A fixed camera, 58 mm across, looks out through a notch in the bow skin of an underwater vehicle, and this part lines the way behind that notch so that loose foam and weed stay off the lens. The notch is 70 mm wide and reaches 105 mm above the deck, with the camera on its midline, 35 mm up. Under the camera the deck is cut away in an arc, which reaches about 95 mm behind the skin's foot at the notch's starboard side and 68 mm at its port side. A foam block above has its underside 108 mm over the deck and can hold the liner. The skin's inner face leans back 1 degree, and the camera's saddle starts 98 mm behind its foot. The skin is lowered into place after the liner. No load but moving sea water; 20 a year.

Three sides of a tunnel are needed, open toward the deck. The liner keeps off what comes from above and from the sides; through the deck's cut-out weed can still come up, and has to be picked out from below. So the liner as drawn doesn't yet keep all weed off the lens. Each leg needs two 4 mm holes, 8 mm above its foot and 10 and 55 mm behind its front edge, and a fine plastic net has to be tied to them across the feet, from below, once the liner is in. A flat strip of ASA, laser-cut and bent hot over a form, gives the three sides with two bends and no mould.

The sheet is 3 mm, which just fills the step between the notch's top at 105 mm and the foam at 108 mm. The liner's top can be glued flat to the foam while its inner faces line up with the notch. The camera keeps 6 mm on each side.

The strip is 85 mm deep. Set 2.5 mm behind the skin's foot, it ends about 10 mm before the saddle. As the skin leans back, the front gap closes to 0.6 mm at the top, so the skin still comes down without catching.

The legs stop 2 mm above the deck, which leaves room for error in the foam's height. The inside corners have a 5 mm radius.

The model, in build123d:

```python
"""Notch liner. X to port, y up from the feet, which are 2 mm above the deck, z toward the bow from the front edge."""

from build123d import *

Z = Vector(0, 0, 1)
PLATE = 20
DECK_Z = 415
DECK_TOP = DECK_Z + PLATE
LINER_THICK, LINER_R, LINER_DEPTH, LINER_GAP = 3, 5, 85, 2
NOTCH = [(8, DECK_TOP), (8, 540), (78, 540), (78, DECK_TOP)]


def liner_line(corners):
    """The inner face of a liner, with its feet on y = 0."""
    a, b, c, d = (Vector(x, z - DECK_TOP - LINER_GAP) for x, z in corners)
    return [a + (b - a) * (a.Y / (a.Y - b.Y)), b, c, Vector(d.X, 0)]


corners = NOTCH

with BuildPart() as piece:
    with BuildLine() as path:
        FilletPolyline(*liner_line(corners), radius=LINER_R)
    start, heading = liner_line(corners)[0], (liner_line(corners)[1] - liner_line(corners)[0]).normalized()
    with BuildSketch(Plane(start, x_dir=Z.cross(heading), z_dir=-heading)):
        Rectangle(LINER_THICK, LINER_DEPTH, align=Align.MIN)
    sweep(path=path.wire())

result = piece.part
```
